Live charging studs pass through a robot's grounded steel base plate. Above the plate, each stud's nut must be kept off the metal.

- Datum: the plate's top face, on the stud's axis.
- The stud is M5. It stands in a 12.3 hole, centred by an insulating bush that ends 0.5 below the datum.
- The nut is 8 across flats and is tightened to about 0.5 Nm.
- 25.6 V nominal, 5 A; dust and some damp from floor cleaning.
- It must bridge the hole without sinking in.
- The stud ends 16 above the datum. Besides this part it carries two nuts, each 4.7 high, with a 1 thick cable lug between them. Nothing else limits its room.
- 120 a year.

Acetal insulates, hardly takes up water and turns cleanly, so I part these discs off a rod. A thin fibre washer would soak up cleaning water and sag into the hole.

The disc is 20 across, so nearly 4 mm of it rests on the plate all round the 12.3 hole. It is 3 thick, more than the 2.2 it has to span between the nut's flats and the hole's edge. At 0.5 Nm the nut pulls with about 500 N, or at worst 500 / 14 mm² = 36 MPa under its chamfered face, 6.9 across; acetal bears that, with a little creep.

From the nut's corners round the rim to the plate, dirt would have to bridge about 8 mm of surface; underneath, covered by the disc, 3.4 mm are left between its bore and the hole's edge. Both are ample at this voltage. With the two nuts and the lug, the disc takes up 13.4 of the stud's 16. The bore is 5.5, free on the stud. One outer edge has a 0.5 chamfer.

CAD program (CadQuery, mm):

```python
"""Contact washer."""

import cadquery as cq

PLATE = 3
CLEAR = {3: 3.4, 4: 4.5, 5: 5.5, 6: 6.6}
CONTACT_D = 20

EDGE = 0.5
d = CONTACT_D
bore = CLEAR[5]

disc = (
    cq.Workplane("XY")
    .circle(d / 2)
    .circle(bore / 2)
    .extrude(PLATE)
    .edges(cq.selectors.RadiusNthSelector(-1))
    .edges(">Z")
    .chamfer(EDGE)
)

result = disc
```
